- Closes the lower end of a drone motor's bearing tube against dust and water. It carries no thrust.
- Datum: the motor's mounting face on the shaft's axis, z up into the motor.
- The bearing tube has a bore of 34.98 mm, open at z = 0. The bearing's outer ring starts at z = 5 and should be backed, but not pressed.
- The shaft turns inside, with its end at z = 1.5. A retaining ring on it sweeps a radius of 12.4 mm.
- The motor base has three M3 threads, 7 mm deep, on a radius of 22 mm at 90, 210 and 330 degrees.
- Below lies the motor mount, with a round recess 52.1 mm across and 4.2 mm deep. The cover also centres the motor there.
- Yearly need: 3,000.

The cover has to be true on two diameters, the bearing bore above and the mount's recess below, so it is turned from aluminium bar with spigot, recess and rim in one chucking.

The spigot is 34.9 mm across, a sliding fit in the bore. It ends at z = 4.8, so it backs the outer ring with 0.2 mm to spare and never loads it. Inside, a 31 mm recess clears the retaining ring by 3.1 mm all round. The closed floor lies 1.5 mm below the shaft's end.

The rim is 52 mm across, which leaves 0.1 mm in the mount's recess and so centres the motor. It is 2 mm thick. With button heads of 1.65 mm the stack takes 3.65 of the 4.2 mm available. Three 3.4 mm holes pass the screws.

Fitted dry, the cover would keep out dust but not standing water. The rim meets the end of the bearing tube metal to metal, and rain that falls through the motor lies on the rim beside that joint. The cover is therefore fitted with a thin, unbroken bead of neutral-cure silicone sealant on the rim's upper face, 2 mm outside the spigot, which keeps it inside the screw holes. The screws are tightened while the bead is wet. Whoever takes the cover off later cleans both faces and lays a new bead.

The model, in CadQuery:

```python
"""Bearing cover."""

from math import cos, radians, sin
import cadquery as cq

CLEAR = {2.5: 2.9, 3: 3.4, 4: 4.5, 5: 5.5, 6: 6.6}
BEARING_D = 35
BEARING_Z = (5, 25)
SHOULDER_R = 15.5
COVER_R = 22
COVER_ANGLES = (90, 210, 330)
COVER_D = 52
COVER_T = 2


def polar(r, angles):
    return [(r * cos(radians(a)), r * sin(radians(a))) for a in angles]


spigot = BEARING_D / 2 - 0.05
# The rim's upper face, at z = 0, is fitted with a bead of silicone sealant round the spigot
cover = (
    cq.Workplane("XZ")
    .polyline([
        (0, -COVER_T),
        (COVER_D / 2 - 0.4, -COVER_T),
        (COVER_D / 2, 0.4 - COVER_T),
        (COVER_D / 2, 0),
        (spigot, 0),
        (spigot, BEARING_Z[0] - 0.6),
        (spigot - 0.4, BEARING_Z[0] - 0.2),
        (SHOULDER_R, BEARING_Z[0] - 0.2),
        (SHOULDER_R, 0),
        (0, 0),
    ])
    .close()
    .revolve(360, (0, 0, 0), (0, 1, 0))
)
holes = (
    cq.Workplane("XY")
    .pushPoints(polar(COVER_R, COVER_ANGLES))
    .circle(CLEAR[3] / 2)
    .extrude(-COVER_T)
)
cover = cover.cut(holes)

result = cover
```
